- 20 a year. It fixes a standard servo over a sliding-arm guide, so that the servo's pinion meshes with a rack.
- Datum: guide's middle; x along the slide, y across, z up.
- Servo: shaft along y at x 52, z 18; body 40 × 20, x 22 to 62; ears' outer face at y 2, holes at x 17.75 and 66.25, z 13 and 23, for M4.
- Guide: floor z −1.3, top z 4.5; M3 screws come from below at x 18.25 and 63.25, y −2. Its solid edge lies beyond y −26.3.
- Idler under the servo: axis x 39.5, y −1.7, tip radius 13.2, top at z 4.2; its Ø6 axle ends at z 6.7.
- Below z 4.5, moving arms fill y under −10.8 and over 8.3. Fully drawn in, the rack arm also closes the gap between them from x 69 on; the corner of its opening there, at y −10.8, has a radius of 4.
- Pinion force: 87 N along x, 32 N upward.
- Damp, cool air.

The mesh depends on the height of the servo's shaft, so the servo's body rests on the bracket and the ear screws only clamp it. A strap under the servo has its top at z 8, which puts the shaft at 18.

The strap is 3.5 mm thick and does two more jobs. A 6.3 mm hole steadies the top of the idler's axle, and its underside keeps the idler down with 0.3 mm of play. It runs across to the guide's solid edge and spreads to both feet.

The feet are 10.5 mm wide and stand on the guide's floor between the moving arms. They clear the idler's teeth by 2.8 mm, and each takes a melted-in M3 insert. The upright plate is 4 mm thick and open at the top, with pockets that hold the M4 nuts.

PETG is tough enough for the clamping and takes inserts well. It is printed solid, lying on its plate, so feet and strap grow upward.

CAD program (CadQuery, mm):

```python
"""Servo bracket. Holds the extension servo by its ears. The servo lies on its strap, which sets the pinion's distance from the rack, steadies the idler's axle and keeps the idler down."""

import math

import cadquery as cq

PLAY = 0.3  # each side of a printed slide or window
CLEAR = {2: 2.4, 2.5: 2.9, 3: 3.4, 4: 4.4}  # clearance holes
INSERT_D = {2.5: 3.5, 3: 4}
NUT_AF = {3: 5.7, 4: 7.2}
EAR_POCKET = 1.5
SERVO_L, SERVO_W, SERVO_SHAFT = 40, 20, 10
EAR_T = 2.5
EAR_PITCH = 48.5
EAR_ROW = 10
SERVO_COLLAR = 12
HORN_H = 5.5
HORN_FACE = SERVO_COLLAR + HORN_H
EARS = [(-SERVO_SHAFT + a * EAR_PITCH / 2, b * EAR_ROW / 2) for a in (1, -1) for b in (1, -1)]
GUIDE_W = 74
GUIDE_T = 9
FLOOR = -1.3
TAIL_HOME = 68.5
LADDER_W = 52
RACK_W = 9
IDLER_AT = (39.5, -1.7)
AXLE_D = 6
PINION_AT, PINION_UP = 52, 18
BRACKET_FROM, BRACKET_TO, BRACKET_FACE, BRACKET_T, BRACKET_TOP = 13, 71, LADDER_W / 2 - RACK_W - HORN_FACE + EAR_T, 4, 29
STRAP_AT = 41
STRAP_W = 14
FOOT_W = 10.5
FOOT_FROM = -8
FOOT_SCREWS = [(BRACKET_FROM + FOOT_W / 2, -2), (TAIL_HOME - FOOT_W / 2, -2)]

middle, seat = PINION_AT - SERVO_SHAFT, PINION_UP - SERVO_W / 2
back, over = BRACKET_FACE + BRACKET_T, GUIDE_T / 2
ears = [(PINION_AT + x, PINION_UP + z) for x, z in EARS]
window_from, window_to = middle - SERVO_L / 2 - PLAY, middle + SERVO_L / 2 + PLAY

plate = (
    cq.Workplane("XZ", origin=(0, back, 0))
    .polyline([
        (BRACKET_FROM, over), (BRACKET_TO, over), (BRACKET_TO, BRACKET_TOP), (window_to, BRACKET_TOP),
        (window_to, seat), (window_from, seat), (window_from, BRACKET_TOP), (BRACKET_FROM, BRACKET_TOP),
    ])
    .close()
    .extrude(BRACKET_T)
    .edges("|Y").edges(">Z").edges("<X or >X").fillet(2.5)
    .copyWorkplane(cq.Workplane("XZ", origin=(0, back, 0)))
    .pushPoints(ears).circle(CLEAR[4] / 2).cutThruAll()
    .pushPoints(ears).polygon(6, NUT_AF[4] / math.cos(math.pi / 6)).cutBlind(EAR_POCKET)
)

feet = (
    cq.Workplane("XY", origin=(0, 0, FLOOR))
    .pushPoints([(x, (FOOT_FROM + back) / 2) for x, _ in FOOT_SCREWS])
    .rect(FOOT_W, back - FOOT_FROM)
    .extrude(seat - FLOOR)
    .edges("|Z").edges("<Y").edges(">X").chamfer(2.5)  # clears the corner of the rack arm's opening
)

# the strap spreads to both feet under the servo
left, right, near, far = STRAP_AT - STRAP_W / 2, STRAP_AT + STRAP_W / 2, FOOT_SCREWS[0][0] + FOOT_W / 2, FOOT_SCREWS[1][0] - FOOT_W / 2
strap = (
    cq.Workplane("XY", origin=(0, 0, GUIDE_T / 2))
    .polyline([
        (near, back), (near, FOOT_FROM), (left, -LADDER_W / 2), (left, -GUIDE_W / 2),
        (right, -GUIDE_W / 2), (right, -LADDER_W / 2), (far, FOOT_FROM), (far, back),
    ])
    .close()
    .moveTo(*IDLER_AT).circle((AXLE_D + PLAY) / 2)
    .extrude(seat - GUIDE_T / 2)
    .faces("<Z").edges("%CIRCLE").chamfer((1 - PLAY) / 2)
)

result = (
    plate.union(feet).union(strap)
    .copyWorkplane(cq.Workplane("XY", origin=(0, 0, FLOOR)))
    .pushPoints(FOOT_SCREWS).circle(INSERT_D[3] / 2).cutBlind(7)
)
```
